- Right half of a hollow stalk that hangs a spray head under a drone's motor pod. A left half meets it on the middle plane.
- Datum: motor axis at the pod's underside; "in" means toward the fuselage, "down" from the pod.
- Pod: flat underside, 18 mm lead hole on the axis, M3 threads 16 mm in and 16 mm out, both 16 mm to the right.
- Spray head: round, axis 76 in, top 157 down, 43.0 to 43.2 mm across. A 4 mm hole in its right side, 164 down, must key it.
- The head's valve has a 13.4 mm hose fitting 38 in, with its top 152 down.
- Inside run an 8 mm hose and leads of 4 and 2.5 mm.
- The left half has pilots for 2.9 mm thread-forming screws 21 in, 68 down and 104.6 in, 161 down.
- Head: about 0.3 kg. Propeller wash, farm chemicals.
- 40,000 a year.

A bent pipe with a cup on its end can't be cored in one piece, and hose and leads would have to be threaded through it. Split down the middle, each half is a plain moulding and the hose is simply laid in. Glass-filled nylon gives the stiffness.

The pipe is 30 mm across with 2.4 mm walls and widens to 37 mm at the pod. There it ends in half of a 56 mm flange, about 4 mm thick. The flange's two holes lie across the mould's pull, so they are drilled afterwards.

At the bottom a 48 mm cup, 43.2 mm inside, closes round the head, and a 3.9 mm peg enters the head's side hole so that it can't turn or drop. A 14 mm opening lets the hose down to the valve. Two ears take the screws that join the halves.

The part in build123d (millimetres):

```python
"""Stalk right. The origin is on the motor axis, 75 above the pod's underside; x points out from the fuselage, z up, and this half lies toward -y, the right as one looks outward."""

from collections import namedtuple
from math import acos, radians, sin, tan
from build123d import *

CUT, KEEP, ASIDE = Mode.SUBTRACT, Mode.INTERSECT, Mode.PRIVATE
HERE = Location()
SIDE_VIEW = Location(Plane.XZ)  # sketch x, z; height toward -y
CLEAR = {3: 3.4, 4: 4.5, 5: 5.5, 6: 6.6, 8: 9}
DRAFT = 1
SHELL = 2.2
BOSS_D = 6.4
PILOT_D = 2.3
PASS_D = 3.4
GUARD_BOTTOM = -75
GUARD_SCREW = 16
FOOT_D = 56
FOOT_T = 4
STALK_D, STALK_ROOT, STALK_CONE, STALK_STEP, STALK_WALL, STALK_BEND = 30, 37, -125, 2.2, 2.4, 30
STALK_PATH = [(0, GUARD_BOTTOM), (0, -150), (-64, -228)]
STALK_EARS, CUP_D, CUP_TOP, CUP_RIM, CUP_PEG_D, CUP_PEG_Z = [(-21, -143), (-104.6, -236)], 48, -207, -246, 4, -239
ATOMIZER = Pos(-76, 0, -280)
BODY_D = 43.9
VALVE_X = 38


def box(x0, x1, y0, y1, r=0):
    return [(x0, y0, r), (x1, y0, r), (x1, y1, r), (x0, y1, r)]


def centred(length, width, r=0):
    return box(-length / 2, length / 2, -width / 2, width / 2, r)


def trace(corners, closed=True):
    """Lines through corners (x, y, radius), with an arc at each corner that has a radius."""
    spots, runs = [Vector(c[0], c[1]) for c in corners], []
    for k, (p, corner) in enumerate(zip(spots, corners)):
        r = corner[2] if len(corner) > 2 and (closed or 0 < k < len(spots) - 1) else 0
        if r:
            a, b = (spots[k - 1] - p).normalized(), (spots[(k + 1) % len(spots)] - p).normalized()
            half = acos(a.dot(b)) / 2
            runs.append([p + a * (r / tan(half)), p + (a + b).normalized() * (r / sin(half) - r), p + b * (r / tan(half))])
        else:
            runs.append([p])
    edges = []
    for run, following in zip(runs, runs[1:] + runs[:closed]):
        edges += [Edge.make_three_point_arc(*run)] if len(run) == 3 else []
        edges += [Edge.make_line(run[-1], following[0])] if (run[-1] - following[0]).length > 1e-6 else []
    return Wire(edges)


def sketch(corners, z=0, at=HERE):
    return at * Pos(0, 0, z) * Face(trace(corners))


def inset(corners, by):
    """The outline with its edges moved inward, all by one distance or each by its own."""
    spots = [Vector(c[0], c[1]) for c in corners]
    pairs = list(zip(spots, spots[1:] + spots[:1]))
    hand = 1 if sum(a.cross(b).Z for a, b in pairs) > 0 else -1
    inward = [Vector(a.Y - b.Y, b.X - a.X).normalized() * hand for a, b in pairs]
    by, moved = by if isinstance(by, list) else [by] * len(spots), []
    for k, (x, y, *r) in enumerate(corners):
        a, b = inward[k - 1], inward[k]
        turn = a.cross(b).Z
        radius = max(r[0] - by[k] * (1 if turn * hand > 0 else -1), 0.3) if r and r[0] else 0
        moved.append((x + (by[k - 1] * b.Y - by[k] * a.Y) / turn, y + (by[k] * a.X - by[k - 1] * b.X) / turn, radius))
    return moved


def stack(levels, at=HERE, mode=Mode.ADD):
    """A loft through (height, outline) sections."""
    return loft([sketch(outline, z, at) for z, outline in levels], ruled=True, mode=mode)


def pad(outline, z0, z1, draft=0, at=HERE, mode=Mode.ADD, edge=0):
    """An extrusion that narrows from z0 toward z1 by its draft; edge rounds the far end."""
    if draft:
        solid = stack([(z0, outline), (z1, inset(outline, abs(z1 - z0) * tan(radians(draft))))], mode=ASIDE).solid()
    else:
        solid = extrude(sketch(outline, z0), z1 - z0, dir=(0, 0, 1), mode=ASIDE).solid()
    if edge:
        solid = solid.fillet(edge, solid.edges().group_by(Axis.Z)[-(z1 > z0)])
    return feature(at * solid, mode)


def spin(profile, at=HERE, mode=Mode.ADD):
    """A revolve of (radius, height) corners about z."""
    return feature(at * revolve(sketch(profile, at=SIDE_VIEW), Axis.Z, mode=ASIDE).solid(), mode)


def ring(bore, d, z0, z1, at=HERE, mode=Mode.ADD):
    return spin(box(bore / 2, d / 2, z0, z1), at, mode)


def posts(spots, d, z0, z1, draft=0, at=HERE, mode=Mode.ADD, edge=0):
    """Round bosses or cored holes, d across at z0; edge rounds that end."""
    one = spin([(0, z0), (d / 2, z0, edge), (d / 2 - abs(z1 - z0) * tan(radians(draft)), z1), (0, z1)], mode=ASIDE)
    return feature([at * Pos(x, y) * one for x, y, *_ in spots], mode)


def feature(shape, mode):
    if mode != ASIDE:
        add(shape, mode=mode)
    return shape


def pipe(corners, bend, d, mode=Mode.ADD):
    """A round section swept along a bent centre line in the side view."""
    path = SIDE_VIEW * trace([(x, z, bend) for x, z in corners], closed=False)
    return sweep(Face(Wire.make_circle(d / 2, Plane(path @ 0, x_dir=(0, 1, 0), z_dir=path % 0))), path, mode=mode)


Bore = namedtuple("Bore", "place d depth tap thread ream pitch lead_in", defaults=(0, 0, False, 0, 0))


def drill(bores):
    """Drilled, reamed and tapped holes; each runs from its place toward -z and ends in the drill's point."""
    for b in bores:
        r, mouth = b.d / 2, (b.tap or b.d) / 2 + b.lead_in
        throat = [(mouth, -b.thread), (r, -b.thread)] if b.tap else [(mouth, 0), (r, -b.lead_in)] if b.lead_in else []
        spin([(0, 1), (mouth, 1), *throat, (r, -b.depth), (0, -b.depth - 0.6 * r)], b.place, CUT)


def side_at(x, y, z, out):
    """A place on a side face; its z points along out times y."""
    return Pos(x, y, z) * Rot(-90 * out, 0, 0)


CUP = Pos(ATOMIZER.position.X, 0, 0) * Rot(0, 0, 180)


def stalk_body(wall):
    """Pipe, stepped root and the atomizer's cap; with a wall, the room inside them."""
    past = 1 if wall else 0
    with BuildPart() as p:
        pipe([(0, STALK_CONE), *STALK_PATH[1:]], STALK_BEND, STALK_D - 2 * wall)
        spin([(0, GUARD_BOTTOM + past), (STALK_ROOT / 2 - wall, GUARD_BOTTOM + past), (STALK_D / 2 + STALK_STEP - wall, STALK_CONE + 1.5 * STALK_STEP),
              (STALK_D / 2 - wall, STALK_CONE), (0, STALK_CONE)], Rot(0, 0, 90))
        spin([(0, CUP_RIM - past), (CUP_D / 2 - wall, CUP_RIM - past), (CUP_D / 2 - wall, CUP_TOP - 2 - wall, 14 - wall), (0, CUP_TOP + 1 - wall)], CUP)
    return p.part


def hose_window(mode=CUT):
    return posts([(ATOMIZER.position.X + VALVE_X, 0)], 14, -232, -200, mode=mode)[0]


def stalk_bores(s):
    return [Bore(Pos(x, s * GUARD_SCREW, GUARD_BOTTOM), CLEAR[3], FOOT_T + 0.5) for x in (-GUARD_SCREW, GUARD_SCREW)]


def peg_at(s):
    return side_at(0, s * BODY_D / 2, CUP_PEG_Z - ATOMIZER.position.Z, s)


s = -1
machined = True

above = lambda z, mode: pad(box(-150, 50, z, 0), 0, -s * 50, 0.6, SIDE_VIEW, mode)
with BuildPart() as p:
    add(stalk_body(0))
    add(ring(0, FOOT_D, STALK_CONE, GUARD_BOTTOM, Rot(0, 0, 90), ASIDE) & above(GUARD_BOTTOM - FOOT_T - GUARD_SCREW * tan(radians(0.6)), ASIDE))
    for ear in STALK_EARS:
        pad(centred(13, 11, 4), 0, -s * SHELL, 0.6, SIDE_VIEW * Pos(*ear) * Pos(1.5, 0))
    if s > 0:
        posts(STALK_EARS, BOSS_D + 0.6, 0, -8, 2, SIDE_VIEW)
    add(stalk_body(STALK_WALL), mode=CUT)
    hose_window()
    above(CUP_RIM, KEEP)
    posts([(0, 0)], CUP_PEG_D - 0.1, 1, -2.8, DRAFT, ATOMIZER * peg_at(s))  # keys the atomizer in its cap
    posts(STALK_EARS, PILOT_D if s > 0 else PASS_D, 0, -s * 8, at=SIDE_VIEW, mode=CUT)
    if machined:
        drill(stalk_bores(s))

result = p.part
```
